A linear actuator turns the landing gear shaft of a drone through this lever. The shaft is 16 mm in diameter, with a 5 x 5 x 22 mm key; the actuator's fork is 7.4 mm wide inside, and its 6 mm pin lies 33 mm from the shaft's axis. The shaft must hold 60 N m, at which the pin carries up to 2.2 kN. The actuator's rod passes the shaft so closely that beside the fork only 17 mm round the axis are free. The lever must stay in line with the fork, and 80 are made a year.

The fork asks for a thin arm and the key for a long hub, so the part is a 7 mm plate with a hub 27 mm across and 22 long on one side.

The key decides the hub. Holding 60 N m at 8 mm radius loads it with 7.5 kN. Its flank bears on the hub over a height of 2.4 mm and a straight length of 17 mm, which gives 184 MPa. In a hub only as long as the plate it would be about 450 MPa, near the yield of even 7075-T6. At the pin, 2,200 / (6 x 7) = 52 MPa is easy.

I mill it from 7075-T6 plate with both bores in one set-up, so that they stand parallel, and broach the keyway. The hub's radius of 13.5 mm clears the rod. An M4 set screw, 14 mm from the plate's outer face, keeps the lever under the fork.

CAD program (CadQuery, mm):

```python
"""Leg crank. Keyed on the leg shaft; a set screw keeps it under the actuator's fork."""

import math
import cadquery as cq

SHAFT_D = 16
CRANK_R, CRANK_T, CRANK_EYE_R, CRANK_PIN_D, CRANK_HUB_D, CRANK_HUB_L = 33, 7, 7, 6, 27, 22  # as the lever turns, the rod's line passes 27 to 33 from the shaft's axis: the actuator's push of 1500 N gives 41 to 49 N m
CRANK_SCREW_Z = 14
KEY_W = 5
HUB_KEYWAY = 10.3

CRANK_BORE = SHAFT_D + 0.03


def crank_outline():
    spread = math.acos((CRANK_HUB_D / 2 - CRANK_EYE_R) / CRANK_R)
    dx, dy = -math.cos(spread), math.sin(spread)
    hub_r = CRANK_HUB_D / 2
    return (
        cq.Workplane("XY")
        .moveTo(hub_r * dx, -hub_r * dy)
        .threePointArc((hub_r, 0), (hub_r * dx, hub_r * dy))
        .lineTo(-CRANK_R + CRANK_EYE_R * dx, CRANK_EYE_R * dy)
        .threePointArc((-CRANK_R - CRANK_EYE_R, 0), (-CRANK_R + CRANK_EYE_R * dx, -CRANK_EYE_R * dy))
        .close()
    )


hub = cq.Workplane("XY").circle(CRANK_HUB_D / 2).extrude(CRANK_HUB_L)
keyway = cq.Workplane("XY").box(HUB_KEYWAY, KEY_W, CRANK_HUB_L, centered=(False, True, False))
pin_hole = cq.Workplane("XY").center(-CRANK_R, 0).circle(CRANK_PIN_D / 2).extrude(CRANK_T)
screw_hole = cq.Workplane("XZ").center(0, CRANK_SCREW_Z).circle(4 / 2).extrude(-CRANK_HUB_D)

crank = (
    crank_outline()
    .extrude(CRANK_T)
    .union(hub)
    .faces(">Z")
    .workplane(origin=(0, 0, CRANK_HUB_L))
    .cskHole(CRANK_BORE, CRANK_BORE + 1, 90, depth=CRANK_HUB_L)
    .cut(keyway)
    .cut(pin_hole)
    .cut(screw_hole)
)

result = crank
```
